A tendon bends the middle joint of a prosthetic finger, and something has to straighten it again. Datum: joint axis.

- Torque: at least 5 N·mm with the finger straight, so that the tendon stays tight. At 90° no more than 25 N·mm, because the motor works against it.
- Room: a chamber round the axis, 3.4 mm wide and 13 mm across, with a fixed boss of 9.2 mm in its middle.
- Inner segment: a shoulder 5.8 mm behind the axis, reaching from 3.5 to 6.4 mm below it.
- Outer segment: a wall 5.8 mm behind the axis, reaching 6.9 mm above it. This wall must be pushed backward.
- Both segments are nylon and offer no holes to hook into.
- Exposed to damp and dust; no lubrication.
- 600 a year, four to a hand.

A torsion coil round the joint suits the flat chamber. Wire of 0.6 mm in stainless 301 makes four turns of 11 mm mean diameter once it is fitted. At a pitch of 0.65 mm the coil is 3.2 mm wide, inside the 3.4 mm allowed.

- Rate: 190,000 x 0.6⁴ / (64 x 11 x 4) = 8.7 N·mm per radian. Preloaded by 39°, it gives 6 N·mm when straight and 20 N·mm at 90°, both within the limits.
- Stress at 90° is 32 x 20 / (π x 0.6³), about 950 MPa, which hard-drawn spring wire can bear.
- Bending the finger winds the coil tighter. Its inside shrinks from 10.4 to about 9.8 mm and never grips the 9.2 mm boss.
- Two straight legs, 6 and 6.5 mm long, leave the coil at a tangent and bear on shoulder and wall, so no hooks are needed. Shoulder and wall both press the coil forward, until it rests on the boss 0.6 mm off centre. The legs then bear with their tips and lean back by about 11° in all, which the free shape makes up for.
- The program draws the spring in its free shape: 3.86 turns of 11.4 mm mean diameter, with the upper leg leaning 50° backward. Wound with its legs in line, as they sit in the finger, it would have no preload, and give 0 N·mm with the finger straight where 5 are needed. Less the 11°, the lean leaves 39° of preload, or 8.7 x 0.68 = 5.9 N·mm. The upper leg is held forward while the outer segment slides over it.

The part in build123d (millimetres):

```python
"""Return spring, drawn in its free shape, not as fitted in the straight finger.

The origin is on the coil's axis in the middle of the finger; x runs along the axis, y toward the back, z toward the tip.
"""

from functools import cache
from build123d import *

SPRING_WIRE, SPRING_R, SPRING_TURNS, SPRING_PITCH, SPRING_X = 0.6, 5.5, 4, 0.65, 2.25  # the coil as fitted, with its legs in line
SPRING_LEGS, SPRING_LEAN = (6, 6.5), 50  # the free upper leg leans backward, which gives the preload


@cache
def spring_path():
    """Leg, coil and leg of the return spring, round the x axis."""
    turns, length = SPRING_TURNS - SPRING_LEAN / 360, SPRING_PITCH * SPRING_TURNS  # fewer turns of the same wire are wider
    coil = Edge.make_helix(length / turns, length, SPRING_R * SPRING_TURNS / turns).moved(Plane.YZ.offset(SPRING_X).location)
    return [Edge.make_line(coil @ 0 - (coil % 0) * SPRING_LEGS[0], coil @ 0), coil, Edge.make_line(coil @ 1, coil @ 1 + (coil % 1) * SPRING_LEGS[1])]


path = Wire(spring_path())
with BuildPart() as spring:
    with BuildSketch(Plane(path @ 0, z_dir=path % 0)):
        Circle(SPRING_WIRE / 2)
    sweep(path=path)

result = spring.part
```
